Please design the piece that holds fifteen 1.5 ml tubes and passes heat to them from a plate below. Origin at the centre of its top face, x forwards, mm.

Tubes are 10.8 across and 40 long, conical at the lower end, and should stand 10 proud. Cap tabs reach 11 from the tube's axis and must stay within x 27.8, where the lid swings past.

It drops into a pocket 47.7 x 71.7 at the mouth, corners R 0.8, wider below. The plate lies at z -32 and has blind M3 threads, 5.3 deep, at (-8, -21) and (8, 21). The user removes the piece with a 2.5 mm key and a lifting tool with an M4 tip 7 long and a 6 mm shoulder.

One tube may be pressed with 100 N. It goes through the autoclave at 121 °C, and should weigh under 250 g. 3,000 a year.

Heat flow, the weight limit and the autoclave all point to aluminium. It is milled from 6061 bar and anodised, 47 x 71 x 32 mm, with a flat underside for the plate. It weighs about 205 g.

The wells stand 14 mm apart across and 16 mm front to back. The front row's cap tabs then reach 16 + 11 = 27 mm, 0.8 mm inside the limit. Each well is 11.0 mm in bore for 12 mm, then a cone down to 5 mm, so the tube bears on its cone before its tip touches. The drill's point stops 1 mm above the underside.

The screws sit between four wells each, in 6 mm counterbores with 1.8 mm of wall left at the wells' mouths. At 11.5 mm deep they let an M3 x 25 screw enter the plate by 4.5 mm. The M4 thread, 9 mm deep, lies between wells too, 10.6 mm off centre, because the middle is a well.

The outer rim of the top face has a 0.3 mm chamfer all round. Left sharp from the mill, it could cut the user who lifts the piece out or wipes it.

The part in CadQuery (millimetres):

```python
"""Block. The top face lies at z = 0."""

import cadquery as cq
from math import radians, tan

CLEAR_D = 3.4
BLOCK_L = 47
BLOCK_W = 71
BLOCK_H = 32
BLOCK_R = 1
BLOCK_BREAK = 0.3  # on the top's outer rim, which the user handles
WELL_GRID, WELL_D, LEAD_IN = (16, 14, 3, 5), 11, 0.5
WELL_DEPTH, CONE_TOP, CONE_END, TIP_D = 31, 12, 27, 5  # the tube's cone bears before its tip
BLOCK_SCREWS, CBORE_D = [(-8, -21), (8, 21)], 6
LIFT_AT, LIFT_D = (-8, 7), 4
CBORE_DEPTH, LIFT_THREAD, LIFT_CORE, LIFT_DRILLED = 11.5, 9, 3.3, 11


def point_of(diameter):
    """Length of a 118 degree drill's point."""
    return diameter / 2 / tan(radians(59))


def drilled(diameter, depth):
    """A blind hole down from z = 0, with the drill's point."""
    return (
        cq.Workplane("XZ")
        .polyline([(0, 0), (0, -depth - point_of(diameter)), (diameter / 2, -depth), (diameter / 2, 0)])
        .close()
        .revolve(360, (0, 0, 0), (0, 1, 0))
    )


well = (
    cq.Workplane("XZ")
    .polyline([(0, 0), (0, -WELL_DEPTH), (TIP_D / 2, point_of(TIP_D) - WELL_DEPTH), (TIP_D / 2, -CONE_END),
               (WELL_D / 2, -CONE_TOP), (WELL_D / 2, -LEAD_IN), (WELL_D / 2 + LEAD_IN * tan(radians(30)), 0)])
    .close()
    .revolve(360, (0, 0, 0), (0, 1, 0))
)
wells = cq.Workplane("XY").rarray(*WELL_GRID).eachpoint(lambda loc: well.val().moved(loc))

block = (
    cq.Workplane("XY")
    .rect(BLOCK_L, BLOCK_W)
    .extrude(-BLOCK_H)
    .edges("|Z")
    .fillet(BLOCK_R)
    .faces("<Z")
    .edges()
    .chamfer(LEAD_IN)
    .faces(">Z")
    .edges()
    .chamfer(BLOCK_BREAK)
    .cut(wells)
    .pushPoints(BLOCK_SCREWS)
    .cboreHole(CLEAR_D, CBORE_D, CBORE_DEPTH)
    .pushPoints([LIFT_AT])
    .hole(LIFT_D, LIFT_THREAD)
    .cut(drilled(LIFT_CORE, LIFT_DRILLED).translate((*LIFT_AT, 0)))
)

result = block
```
